A wiring harness crosses the hollow elbow housing of a robot and needs a fixed point where a cable tie can hold it, 156 mm above a flat 20 mm seat in the housing's floor. An M8 stud stands 20 mm out of this seat, and the lid closes the housing 197 mm above the same seat. Allow for 20 N of side pull as the joints move; the space is dry, and 200 are wanted a year.

The tie only needs something round and stiff to grip, so I saw 16 mm drawn aluminium bar to length and tap one end. Nothing else is machined.

At 176 mm the bar stands 20 mm past the tie, which then can't slip off, and ends 21 mm below the lid.

The thread is 23 mm deep for a stud that stands out 20, so the bar's end face comes down firmly on the seat. Its 16 mm diameter fits inside the 20 mm seat.

With 20 N at the tie, the bar bends 20 x 156³ / (3 x 69,000 x 3,217) = 0.11 mm. The harness stays where it was tied.

CAD program (build123d, mm):

```python
"""Tie bar."""

import math
from typing import NamedTuple
from build123d import *

class Holes(NamedTuple):
    """Holes that open toward way, from the face at level. Their places are on the next two axes (X: y, z; Y: z, x; Z: x, y)."""
    kind: str  # drill, tap, ream, flat (a counterbore or spot face) or bore (with a lead-in; H7 up to 100, milled above)
    d: float
    depth: float
    way: str
    level: float
    at: list = [(0, 0)]
    through: bool = False
    fine: float = 0

    @property
    def pitch(self):
        return self.fine or PITCH[self.d]


DRAFT = 1.2
LEAD_IN = 0.6
PITCH = {3: 0.5, 4: 0.7, 5: 0.8, 6: 1, 8: 1.25, 10: 1.5, 12: 1.75}
TIE_BAR = 16
TIE_BAR_LENGTH = 176


def lean(height, draft=DRAFT):
    return abs(height) * math.tan(math.radians(draft))


def boss(radius, z0, z1, *centres, draft=0, plane=Plane.XY, mode=Mode.ADD):
    """Cylinders from z0 to z1, or with draft cones that narrow that way."""
    with Locations(*[plane.location * Pos(*centre, (z0 + z1) / 2) for centre in centres or [(0, 0)]]):
        if draft:
            radii = (radius, radius - lean(z1 - z0, draft))
            Cone(*(radii if z1 > z0 else radii[::-1]), abs(z1 - z0), mode=mode)
        else:
            Cylinder(radius, abs(z1 - z0), mode=mode)


def polygon(plane, *points):
    with BuildSketch(plane) as sketch:
        with BuildLine():
            Polyline(*points, close=True)
        make_face()
    return sketch.sketch


def mouth(way, level, point):
    """The place of a hole's mouth, with Z out of the metal."""
    plane = {"X": Plane.YZ, "Y": Plane.ZX, "Z": Plane.XY}[way[1]]
    return plane.location * Pos(*point, level) * Rot(180 * (way[0] == "-"), 0, 0)


TIE_BAR_HOLES = [Holes("tap", 8, 23, "-Z", 0)]


def drilled(table, turn=0):
    cutters = []
    for holes in table:
        r, depth = holes.d / 2, holes.depth
        profile = [(0, 0), (r + LEAD_IN, 0), (r, -LEAD_IN), (r, -depth)] if holes.kind == "bore" else [(0, 0), (r, 0), (r, -depth)]
        if holes.kind in ("tap", "ream") and not holes.through:
            core, run_on = (r - holes.pitch / 2, 3 * holes.pitch) if holes.kind == "tap" else (r - 0.1, 1)
            profile += [(core, -depth), (core, -depth - run_on)]
        cutter = Solid.revolve(polygon(Plane.XZ, *profile, (0, profile[-1][1])).face(), 360, Axis.Z)
        cutters += [Rot(0, 0, turn) * mouth(holes.way, holes.level, point) * cutter for point in holes.at]
    add(cutters, mode=Mode.SUBTRACT)


with BuildPart() as bar:
    boss(TIE_BAR / 2, 0, TIE_BAR_LENGTH)
    drilled(TIE_BAR_HOLES)

result = bar.part
```
